Please close the rear of a white sheet steel cabinet. The opening is 310 mm wide, between the folded edges of the two side walls, and 925 mm high, from the deck to the folded edge of the roof. The walls and the roof are 2 mm steel, the deck is 15 mm steel plate, and the outside should look like one surface.

Zero is the middle of the opening at deck level. Two M6 deck screws with 12 mm washers stand at ±100 mm, 22 mm inside the outer face. An air filter regulator of 650 g hangs on the inside. Its inlet boss is 27 mm across at height 200, and two M5 screws hold it from outside at ±25 mm, height 230. A hose is plugged into the inlet from outside and gets tugged. The hall is dusty, and the cabinet is wiped down. We make 200 a year.

To look like one surface, the sheet has to lie in the opening and not over it. It is 309.8 mm wide and 924.9 mm high, which leaves 0.1 mm at each seam for a butt weld that is ground flush and painted. DC01 at 2 mm matches the neighbours, so both edges melt evenly.

Only the foot is folded, inward by 32 mm. It takes the deck screws in 8 mm holes, 2 mm over the screw to allow for welding error, and leaves 10 mm of sheet beyond their centres for the washers. The other three edges stay flat, because the neighbours' folds already stiffen them.

The regulator's boss passes a 28 mm hole, and its screws go through two 5.5 mm holes 30 mm higher. A tug on the hose thus goes into the regulator's body and the sheet near its stiff foot. All holes are cut in the flat.

The part in CadQuery (millimetres):

```python
"""Back sheet, lying on its outer face: x runs across, y up from the deck, z into the cabinet."""

import cadquery as cq

CLEAR = {3: 3.4, 4: 4.5, 5: 5.5, 6: 6.6, 8: 9, 10: 11, 12: 13.5}
SHEET, BEND, LIP, SOLE, SEAM = 2, 4, 20, 32, 0.1
HALF = 175
HEIGHT = 945
SOLE_IN = 22
BACK_SCREWS = (-100, 100)
AIR_Z = 200
AIR_SCREWS = 50

HOOD_W = 2 * (HALF - LIP - SEAM)
AIR_HOLES = [(k * AIR_SCREWS / 2, AIR_Z + 30) for k in (-1, 1)]

outer = BEND + SHEET
top = HEIGHT - LIP - SEAM

# Folded section, extruded across the full width
part = (
    cq.Workplane("YZ")
    .moveTo(top, 0)
    .lineTo(outer, 0)
    .tangentArcPoint((0, outer), relative=False)
    .lineTo(0, SOLE)
    .lineTo(SHEET, SOLE)
    .lineTo(SHEET, outer)
    .tangentArcPoint((outer, SHEET), relative=False)
    .lineTo(top, SHEET)
    .close()
    .extrude(HOOD_W / 2, both=True)
)

# Screw holes in the sole flange
part = (
    part.copyWorkplane(cq.Workplane("XZ"))
    .pushPoints([(x, SOLE_IN) for x in BACK_SCREWS])
    .circle(8 / 2)
    .cutBlind(-SHEET)
)

# Air connection and its screws
part = (
    part.copyWorkplane(cq.Workplane("XY"))
    .pushPoints(AIR_HOLES)
    .circle(CLEAR[5] / 2)
    .cutBlind(SHEET)
    .copyWorkplane(cq.Workplane("XY"))
    .pushPoints([(0, AIR_Z)])
    .circle(28 / 2)
    .cutBlind(SHEET)
)

result = part
```
